A gas spring helps to lift the driver's seat and holds it open over the batteries. We need its upper anchorage, under the seat's steel plate.

Datum: midway between two 6.6 mm holes in that plate, 76 mm apart fore and aft, on its underside. The spring's eye is centred 29 mm outboard and 56 mm below. It is 15.6 mm wide and turns on a 10 mm shoulder screw with an M8 thread, which enters from outboard.

The spring pushes with 300 N: up and 28° forward with the seat shut, up and 34° rearward with it open. The open seat rests on the spring's own end stop, so somebody leaning on it pulls the eye with 600 N.

Battery fumes reach it. Annual need: 2,000.

The eye hangs below and beside the plate's holes, so the natural shape is an angle: a 35 mm flange under the plate and a 70 mm web beside the eye. One bend in 4 mm S235 makes it, and powder coating protects it from the fumes.

The web's outer face lies 21 mm outboard, just clear of the eye, to keep the screw's overhang short. Its hole is 8.2 mm, and the web ends 14 mm below it.

The 600 N pull governs. Its downward part, 496 N, acts 29 mm from the holes: 14.4 N m on the 87 x 4 mm that the two holes leave, or 62 MPa. The forward part, 338 N at 56 mm below the plate, shifts nearly all of that to one hole and at most doubles the stress. The 100 mm length also leaves 12 mm beyond each hole and steadies the bracket against the fore-and-aft push.

Nuts welded under the flange and inside the web let both joints be tightened from one side.

CAD program (build123d, mm):

```python
"""Strut bracket, drawn in the machine's coordinates: the brief's datum lies at (192, 312, 812), +x points outboard, +y rearward and +z up."""

import math
from build123d import *

X, Y, Z = Vector(1, 0, 0), Vector(0, 1, 0), Vector(0, 0, 1)
ADD = Mode.ADD
CUT = Mode.SUBTRACT
SKIN = 3
SHEET = 4
SEAT_Z = 815
STRUT_X = 224
STRUT_EYE = 16
STRUT_HEAD = (312, 756)


def shifted(points, by, closed=True):
    """A polygon moved to its right by that much, with the turn at each corner (+ to the left)."""
    spots, out = [Vector(p[0], p[1]) for p in points], []
    for k, p in enumerate(spots):
        before, after = (p - spots[k - 1]).normalized(), (spots[(k + 1) % len(spots)] - p).normalized()
        if not closed:
            before, after = after if k == 0 else before, before if k == len(spots) - 1 else after
        mitre = (before + after).cross(Z) / (1 + before.dot(after))
        out.append((p + mitre * by, math.atan2(before.cross(after).Z, before.dot(after))))
    return out


def outline(points, radius=0, grow=0):
    """The face of a polygon of corners (u, v) or (u, v, radius), grown all round."""
    if sum(a[0] * b[1] - a[1] * b[0] for a, b in zip(points, [*points[1:], points[0]])) < 0:
        points = points[::-1]
    corners, arcs = shifted(points, grow), []
    for k, (p, turn) in enumerate(corners):
        r = points[k][2] if len(points[k]) > 2 else radius
        r = max(r + grow * math.copysign(1, turn), 0) if r and abs(turn) > 1e-6 else 0
        back, on = (corners[k - 1][0] - p).normalized(), (corners[(k + 1) % len(corners)][0] - p).normalized()
        leg = r * math.tan(abs(turn) / 2)
        arcs.append((p + back * leg, p + (back + on).normalized() * r * (1 / math.cos(turn / 2) - 1) if r else None, p + on * leg))
    edges = []
    for (start, middle, end), following in zip(arcs, [*arcs[1:], arcs[0]]):
        if middle is not None:
            edges.append(Edge.make_three_point_arc(start, middle, end))
        if (following[0] - end).length > 1e-4:
            edges.append(Edge.make_line(end, following[0]))
    return Face(Wire(edges))


def strip(path, near, far, radius):
    """The polygon of bent sheet that lies from near to far on the right of a path; radius: inside its bends, unless a corner names its own."""
    def line(by):
        radii = [p[2] if len(p) > 2 else radius for p in path]
        return [(p.X, p.Y, abs(turn) > 1e-6 and r + (by - near if turn > 0 else far - by)) for (p, turn), r in zip(shifted(path, by, False), radii)]
    return line(near) + line(far)[::-1]


def band(path, thickness, radius=None):
    """The section of bent sheet that lies on the right of a path."""
    return outline(strip(path, 0, thickness, radius or thickness))


def extruded(axis, face, start, end):
    """A face, or a polygon, drawn out along "x" (u, v = y, z), "y" (x, z), "z" (x, y) or a plane's normal."""
    face = outline(face) if isinstance(face, list) else face
    plane = {"x": Plane.YZ, "y": Plane.XZ, "z": Plane.XY}[axis] if isinstance(axis, str) else axis
    way = -1 if isinstance(axis, str) and axis == "y" else 1
    return Solid.extrude(plane.offset(way * start) * face, plane.z_dir * way * (end - start))


def prism(axis, face, start, end, mode=ADD):
    add(extruded(axis, face, start, end), mode=mode)


def seat(point, way, across=None):
    """A place whose z points that way."""
    way = Vector(way).normalized()
    return Plane(Vector(point), across or (X if abs(way.X) < 1e-6 else Y if abs(way.Y) < 1e-6 else Z.cross(way)), way).location


def sunk(places, depth):
    return [at * Pos(0, 0, -depth) for at in places]


def holes(places, diameter, depth, above=0.0, mode=CUT):
    """Round holes down the z of each place."""
    add([at * Solid.make_cylinder(diameter / 2, depth + above, Plane.XY.offset(-depth)) for at in places], mode=mode)


def grid(us, vs, w=0, on=Location()):
    return [on * Pos(u, v, w) for u in us for v in vs]


STRUT_SCREWS = grid([192], (STRUT_HEAD[0] - 38, STRUT_HEAD[0] + 38), SEAT_Z)
STRUT_PIN = seat((STRUT_X + 5 - STRUT_EYE, *STRUT_HEAD), X)
CLEARANCE = {4: 4.5, 5: 5.5, 6: 6.6, 8: 9, 10: 11}  # ISO 273


def screw_holes(places, d, depth):
    holes(places, CLEARANCE[d], depth)


x, y, z = STRUT_PIN.position
with BuildPart() as p:
    prism("y", band([(178, SEAT_Z - SKIN), (x, SEAT_Z - SKIN), (x, z - 14)], SHEET), y - 50, y + 50)
    screw_holes(sunk(STRUT_SCREWS, SKIN), 6, SHEET)
    holes([STRUT_PIN], 8.2, SHEET)

result = p.part
```
